- Holds a safety switch under a lathe guard's rail, where a key on the hood enters it from above.
- Datum: the rail's front edge, and the middle of the shelf.
- The shelf clamps up against a spacer 80 mm deep under the rail, on two M8 screws 20 and 60 mm behind the edge.
- The switch stands on top. It is 25 mm deep, with its middle 83.9 mm in front of the edge. Its two M4 screws are 9 mm to the left, 74.9 and 92.9 mm in front, and reach 9 mm below it.
- The switch must shift at least 5 mm fore and aft to meet the key.
- Load: about 10 N from the key, and knocks during cleaning.
- Room: up to 120 mm in front of the rail, before the chuck. Coolant; 400 a year.

The switch works only if it lines up with the key, so the shelf must be stiff and must adjust. It is flat aluminium bar, 63.5 x 12.7 mm and 180 mm long, which sticks out 100 mm in front of the rail. The switch's front face lies 3.6 mm inside its end.

The adjustment is in the shelf, so the switch can sit on plain threads. Two slots, 9 mm wide with 14 mm of travel, let the shelf move 7 mm either way on its M8 screws.

The switch's two M4 holes are tapped straight into the bar. The 12.7 mm thickness takes the screws' 9 mm, more than two diameters, so no loose nuts are needed underneath. The bar is sawn to length, then slotted and tapped in one set-up, and tumbled.

The part in FreeCAD (millimetres):

```python
"""Switch shelf."""

from math import radians, sin
import FreeCAD as App
import Part
from FreeCAD import Vector

CLEAR = {4: 4.5, 5: 5.5, 6: 6.6, 8: 9, 12: 13.5}  # clearance holes, ISO 273
RAIL_W = 80
GRID = 40
SLOT_Y = (GRID / 2, RAIL_W - GRID / 2)
BAR_W = 63.5
BAR_T = 12.7
SHELF_X = 5
SHELF_FRONT = -100
KEY_X = 25
KEY_Y = -83.5
KEY_L = 32
KEY_W = 12
PRONG = 2.5
KEY_HOME = 3
KEY_SLOT = 16
KEY_TRAVEL = 14
SWITCH_Y = KEY_Y + round((KEY_L - PRONG / 2) * sin(radians(KEY_HOME)), 1) - (KEY_SLOT - KEY_W) / 2  # the key lies on the slot's rear wall
FIXING_X, FIXING_PITCH = -29, 18
SWITCH_HOLES = [(FIXING_X, half * FIXING_PITCH) for half in (-0.5, 0.5)]


def slot(y):
    """A slot along y through the bar, centred on (0, y)."""
    r = CLEAR[8] / 2
    y0, y1 = y - KEY_TRAVEL / 2, y + KEY_TRAVEL / 2
    wire = Part.Wire([
        Part.LineSegment(Vector(r, y0, 0), Vector(r, y1, 0)).toShape(),
        Part.Arc(Vector(r, y1, 0), Vector(0, y1 + r, 0), Vector(-r, y1, 0)).toShape(),
        Part.LineSegment(Vector(-r, y1, 0), Vector(-r, y0, 0)).toShape(),
        Part.Arc(Vector(-r, y0, 0), Vector(0, y0 - r, 0), Vector(r, y0, 0)).toShape(),
    ])
    return Part.Face(wire).extrude(Vector(0, 0, -BAR_T))


shelf = Part.makeBox(BAR_W, RAIL_W - SHELF_FRONT, BAR_T, Vector(-BAR_W / 2, SHELF_FRONT, -BAR_T))
cuts = [slot(y) for y in SLOT_Y]  # these slots line the switch up with the key
for x, y in SWITCH_HOLES:
    cuts.append(Part.makeCylinder(4 / 2, BAR_T, Vector(KEY_X - SHELF_X + x, SWITCH_Y + y, -BAR_T)))  # M4

result = shelf.cut(cuts)
Part.show(result)
```
